- Joins a mower's cutting disc to the blade motor's shaft, which points down.
- Datum: the face on which the disc seats; z runs up toward the motor.
- Shaft: 8 mm, with a 2 × 2 × 10 mm key from z 4 to 14 that stands 0.8 mm proud. A 10 mm shoulder lies at z 16. The shaft ends at z −2, with an M4 thread for a screw on a 12 mm washer.
- Disc: glass-filled nylon, 3.5 mm thick at the seat, 14.1 mm centre hole that widens to 15 mm over its top 0.5 mm, three 4.5 mm holes on a 26 mm circle.
- A fixed shield above has an 18 mm opening from z 12.3 up. Grass and water should not get through it.
- 3,100 rpm, 0.3 N m at peak; 20 N of imbalance if a blade is lost.
- Hosed down; 20,000 a year.

At 3,100 rpm the disc must run true, so bore, seat and spigot are turned. Aluminium 6061-T6 cuts quickly, and anodising protects it from wet grass. The keyway is broached through. At 0.3 N m the key carries 75 N on 0.8 × 10 mm, or 9 MPa.

The flange is 36 mm across and 8 mm thick, so the disc's three M4 screws hold in tapped metal, not in nylon. A 14 mm spigot, 2.5 mm long, centres the disc and stays short of its 3.5 mm thickness.

Above the flange a 16 mm neck runs up to the shaft's shoulder at z 16. It passes the shield's opening with 1 mm all round, a narrow gap that keeps most grass out without rubbing. Alone it would not keep water out: a hose drives it through an open 1 mm gap. So a bought rubber V-ring for a 16 mm shaft sits on the neck, with its back on the flange and its lip on the shield's underside, and closes the gap. The 4.3 mm between them, from z 8 to 12.3, lies within its fitted width of 4.5 ± 0.6 mm, or 3.9 to 5.1 mm. The ring is pushed on, and its lip greased, before the hub goes onto the shaft. The lip rubs, which costs the motor a little power, and it needs a smooth track: the shield's designer is asked to keep the underside flat and polished out to 25 mm across.

The lower end lies at z −2.5, 0.5 mm beyond the shaft. The washer therefore bears on the hub, and the screw clamps it against the shoulder.

CAD program (FreeCAD, mm):

```python
"""Blade hub."""

import math

import FreeCAD as App
import Part
from FreeCAD import Vector

CUT_Z = 60
HUB_SEAT = CUT_Z + 10
HUB_PCD = 26
SPINDLE_D = 8
CUP_Z = CUT_Z + 26.5


def polar(r, angle):
    return r * math.cos(math.radians(angle)), r * math.sin(math.radians(angle))


def circle_of(r, count, phase=0):
    return [polar(r, phase + 360 * k / count) for k in range(count)]


def holes(points, d, z0, z1):
    return [Part.makeCylinder(d / 2, z1 - z0, Vector(x, y, z0)) for x, y in points]


def turned(profile):
    """A section of (radius, z) points, revolved about an upright axis."""
    points = [Vector(r, 0, z) for r, z in profile]
    face = Part.Face(Part.makePolygon(points + points[:1]))
    return face.revolve(Vector(0, 0, 0), Vector(0, 0, 1), 360)


def circles(shape):
    return [e for e in shape.Edges if isinstance(e.Curve, Part.Circle)]


# The neck carries a bought V-ring for a 16 mm shaft, whose back rests on the flange
HUB_SECTION = [(7, -2.5), (7, 0), (18, 0), (18, 8), (8, 8), (8, CUP_Z - 0.5 - HUB_SEAT)]
HUB_CHAMFER, HUB_FILLET, HUB_HOLES, KEY_W, KEYWAY_R = 0.4, 0.4, circle_of(HUB_PCD / 2, 3, 60), 2, 5

low, high = HUB_SECTION[0][1], HUB_SECTION[-1][1]
hub = turned([(SPINDLE_D / 2, low), *HUB_SECTION, (SPINDLE_D / 2, high)])
hub = hub.makeFillet(HUB_FILLET, [e for e in circles(hub) if low + 1 < e.CenterOfMass.z < high - 1 and e.Curve.Radius < HUB_PCD / 2])
hub = hub.makeChamfer(HUB_CHAMFER, [e for e in circles(hub) if not low + 1 < e.CenterOfMass.z < high - 1 or e.Curve.Radius > HUB_PCD / 2])
hub = hub.cut(Part.makeBox(KEYWAY_R, KEY_W, high - low, Vector(0, -KEY_W / 2, low)))  # keyway to DIN 6885
hub = hub.cut(holes(HUB_HOLES, 4, low, high))

result = hub
Part.show(result)
```
